A seated figure is wanted for the cab of a 1:87 bulldozer model, seen only through small windows, 20,000 a year. Taking the seat's top at the foot of its backrest as datum, the seat runs 3.3 mm forward and is 5.2 mm wide, the cab floor lies 1.1 mm below it, and a front console begins 7 mm ahead. Side consoles stand 3.9 mm to each side of the middle, and the clear ceiling is 7.1 mm above the seat. He is glued in place before the cab goes on and carries no load.

The ceiling settles his size. A seated man is about 0.9 m from seat to crown, or 10 mm at this scale, and only 7.1 mm is free. So he is made 6.7 mm high with his hat, under scale, which small windows largely hide.

He is moulded in olive ABS, coloured through, because painting such a small figure costs more than it shows. The mould parts on his middle plane, and both halves are mirror images. Legs, trunk and arms are flat shapes that all start at that plane and step inward away from it, with rounded edges, so nothing is undercut. Arms that started 1 mm out would leave a 0.3 mm sliver between the forearms, which would lock him in the mould: its steel would hook behind each forearm, and stiff ABS tears before it springs over. So the arms too run from the middle plane, to 2.2 mm out, which fills the sliver.

The shins hang in front of the seat, and the feet reach 1 mm below it, 0.1 mm off the floor. They end 6 mm forward, short of the console. The forearms point ahead and make him 4.4 mm wide, well between the side consoles. The flat back and seat give the glue its faces.

CAD program (OpenSCAD, mm):

```openscad
// Driver.

$fn = 96;

eps = 0.01;

body_width = 1.5;   // from the middle plane
cheek_width = 2.2;  // from the middle plane
rounding = 0.4;
knob_x = 1.3;

// Outlines in (x, z), each corner with its fillet radius
body = [
    [0, 0, 0], [3.4, 0, 0], [4.4, -1, 0], [6, -1, 0],
    [4.6, 1.5, 0.8], [2.3, 1.6, 0], [2.2, 4.2, 0.9], [0, 4.2, 0.9]
];
cheek = [
    [0.4, 3.9, 0.4], [0.6, 1.2, 0.5], [4, 0.5, 0.3],
    [4, 1.4, 0.3], [1.8, 2.1, 0], [1.7, 3.9, 0.4]
];
knob = [
    [0, 3.8, 0], [0.6, 3.8, 0], [0.6, 4.4, 0], [1.05, 4.8, 0],
    [1.05, 5.5, 0], [1.3, 5.5, 0], [1.1, 6.7, 0.8], [0, 6.7, 0]
];

// Outward unit normal of the edge from a to b, in a counterclockwise outline
function normal(a, b) =
    let (d = [b[0] - a[0], b[1] - a[1]])
    [d[1], -d[0]] / norm(d);

// Points of an outline with its corners filleted, moved inwards by inset
function outline(corners, inset = 0) =
    let (n = len(corners))
    [
        for (i = [0 : n - 1])
            let (
                c = corners[i],
                p = [c[0], c[1]],
                r = c[2],
                n1 = normal(corners[(i + n - 1) % n], c),
                n2 = normal(c, corners[(i + 1) % n]),
                miter = (n1 + n2) / (1 + n1 * n2),
                start = atan2(n1[1], n1[0]),
                turn = acos(n1 * n2),
                steps = ceil($fn * turn / 360)
            )
            each r == 0
                ? [p - inset * miter]
                : [
                    for (k = [0 : steps])
                        let (a = start + turn * k / steps)
                        p - r * miter + (r - inset) * [cos(a), sin(a)]
                ]
    ];

// Extrusion of an outline with a fillet of radius r around its top face
module rounded_extrude(corners, height, r) {
    steps = ceil($fn / 4);
    // Height and inset of each section
    sections = [
        [-eps, 0],
        for (k = [0 : steps])
            let (a = 90 * k / steps)
            [height - r + r * sin(a), r * (1 - cos(a))]
    ];
    rings = [for (s = sections) [for (p = outline(corners, s[1])) [p[0], p[1], s[0]]]];
    n = len(rings[0]);
    last = len(rings) - 1;

    polyhedron(
        points = [for (ring = rings) each ring],
        faces = [
            [for (i = [0 : n - 1]) i],
            [for (i = [n - 1 : -1 : 0]) last * n + i],
            for (k = [0 : last - 1], i = [0 : n - 1])
                let (
                    j = (i + 1) % n,
                    a = k * n + i,
                    b = (k + 1) * n + i,
                    c = (k + 1) * n + j,
                    d = k * n + j
                )
                each [[a, b, c], [a, c, d]]
        ],
        convexity = 6
    );
}

module half() {
    rounded_extrude(body, body_width, rounding);
    // The arms too start at the middle plane, since a gap between them would lock the mould
    translate([0, 0, -eps])
        linear_extrude(height = cheek_width + eps, convexity = 4)
            polygon(outline(cheek));
}

module driver() {
    // One half, rounded on its outer side, then mirrored
    rotate([90, 0, 0]) {
        half();
        mirror([0, 0, 1]) half();
    }

    translate([knob_x, 0, 0])
        rotate_extrude(convexity = 4)
            polygon(outline(knob));
}

driver();
```
